Beneath a blender's trough, an 8 mm air tube and a 5.2 mm sensor cable run from the outlet's cylinder to the machine's end, and each is tied along a support of its own, so 60 supports are needed a year. From the outlet-side face of the cylinder's bracket, which is 10 mm thick, it is 677.5 mm to the outer face of the end plate, also 10 mm thick; both plates can be cut to suit, and the support's centre line lies 19.1 mm below the trough's outer wall. Cable ties must pass all round it, spilled powder should not settle on it, and a fitter working underneath may pull on its middle with 200 N.

A hand's pull loads this part far more than the tube or cable does. Between the plates 657.5 mm are free. With both ends held, 200 N in the middle gives 200 × 657.5 / 8 = 16,400 N mm. A 12 mm round bar then sees 97 MPa, under half of what makes 304 yield. An 8 mm bar would see 327 MPa and stay bent.

Round bar has no flat top for powder to lie on and no edge to cut a tie. At 12 mm it leaves 13 mm up to the trough, room enough to thread a tie round it.

The rod is 677.5 mm long. It passes through the end plate and lies in an open seat in the bracket's edge, ending flush with the far face of each. It is welded to both plates: the seat is open underneath, so a fitter's pull would draw a loose rod out of it, and the sum above counts on held ends. Stainless bar is sawn to length and needs no other shaping.

The model, in build123d:

```python
"""Lacing rod. The gate's air tube and cable are tied to one each."""

from build123d import *

UP = (Align.CENTER, Align.CENTER, Align.MIN)
PLATE = 10  # the end plate and the cylinder's bracket
TROUGH_L = 2743
INNER_Y = TROUGH_L / 2
FACE_Y = INNER_Y + PLATE
STROKE = 300
EYE_Y = 305
CLEVIS_L = 64
ROD_NUT_T = 8
CYL_SHOULDER = 37
CYL_Y = EYE_Y + CLEVIS_L + ROD_NUT_T + CYL_SHOULDER + STROKE  # its front face
LACING_D = 12
LACING_FROM = CYL_Y - PLATE
d = LACING_D
length = FACE_Y - LACING_FROM
edge = 0

with BuildPart() as p:
    Cylinder(d / 2, length, align=UP)
    if edge:
        chamfer(p.edges().filter_by(GeomType.CIRCLE), edge)

result = p.part
```
